Crews must take a thruster off its vehicle with a hand key, on a wet deck. This part stays on the thruster and grips a fixed nose.

Datum: centre of the duct's seat, z outward. The seat is a sunk square of 40.4 mm with 5.2 mm corners, 54 mm from the duct's axis, with threads for four M4 screws at (±9, ±9). The nose points at the seat: 26 mm thick in y, its tip at z = 9, with two 5.5 mm cross holes along y at x = ±9, z = 16. Nothing may go beyond z = 23, where the nose's base begins.

Thrust is 115 N either way along the duct's axis, which lies along x on half of the thrusters and along y on the others. Sea water; 320 a year.

A fork over the nose carries thrust in both directions. Along y a cheek bears on the nose directly; along x the clamped cheeks hold by friction, with the screws behind it. Along x, the moment at the screws is 115 x (54 + 16) = 8 N m, or about 450 N on each across their 18 mm spacing.

The block is 40 mm square with 5 mm corners, to drop into the seat, and 23 mm high. The slot is 26.2 mm wide, so it slides on with 0.1 mm each side, and leaves cheeks 6.9 mm thick. Two M5 screws cross the nose and draw the cheeks tight. One cheek has plain holes and the other is threaded, so no loose nut can fall overboard.

The slot's floor is 6.5 mm thick. That leaves 2.5 mm under the nose's tip, enough for the M4 button heads at 2.2 mm. It is milled from 6061-T6 bar: a square block with one slot needs few set-ups.

The part in OpenSCAD (millimetres):

```openscad
// Thruster tongue. Stays on its duct. Its two cheeks straddle a pylon or a bracket's nose, and two screws draw them tight on it.

$fn = 96;

eps = 0.01;

CLEAR_4 = 4.5;
CLEAR_5 = 5.5;
SIDES = [-1, 1];
DECK_Z = 236;
LEVEL_Z = 159;
PAD_R = 54;
PAD_SIZE = 40;
PAD_PITCH = 18;
PAD_CORNER = 5;
TONGUE_FOOT = 6.5;
TONGUE_PLAY = 0.1;
CLAMP_PITCH = 18;
PYLON_W = 26;
PYLON_H = 14;
TONGUE_H = DECK_Z - LEVEL_Z - PAD_R;

TONGUE_GAP = PYLON_W + 2 * TONGUE_PLAY;
CHEEK = (PAD_SIZE - TONGUE_GAP) / 2;

module rounded_square(size, r) {
    offset(r = r)
        square(size - 2 * r, center = true);
}

// Clamp screws: tapped M5 in the -y cheek, clearance in the +y one
module clamp_holes() {
    for (x = SIDES * CLAMP_PITCH / 2, s = SIDES)
        translate([x, s * PAD_SIZE / 2, TONGUE_H - PYLON_H / 2])
            rotate([s * 90, 0, 0])
                translate([0, 0, -1])
                    cylinder(d = s < 0 ? 5 : CLEAR_5, h = CHEEK + 1 + eps);
}

module tongue() {
    difference() {
        linear_extrude(TONGUE_H)
            rounded_square(PAD_SIZE, PAD_CORNER);

        translate([-PAD_SIZE / 2 - 1, -TONGUE_GAP / 2, TONGUE_FOOT])
            cube([PAD_SIZE + 2, TONGUE_GAP, TONGUE_H]);

        for (x = SIDES, y = SIDES)
            translate([x * PAD_PITCH / 2, y * PAD_PITCH / 2, -1])
                cylinder(d = CLEAR_4, h = TONGUE_FOOT + 2);

        clamp_holes();
    }
}

tongue();
```
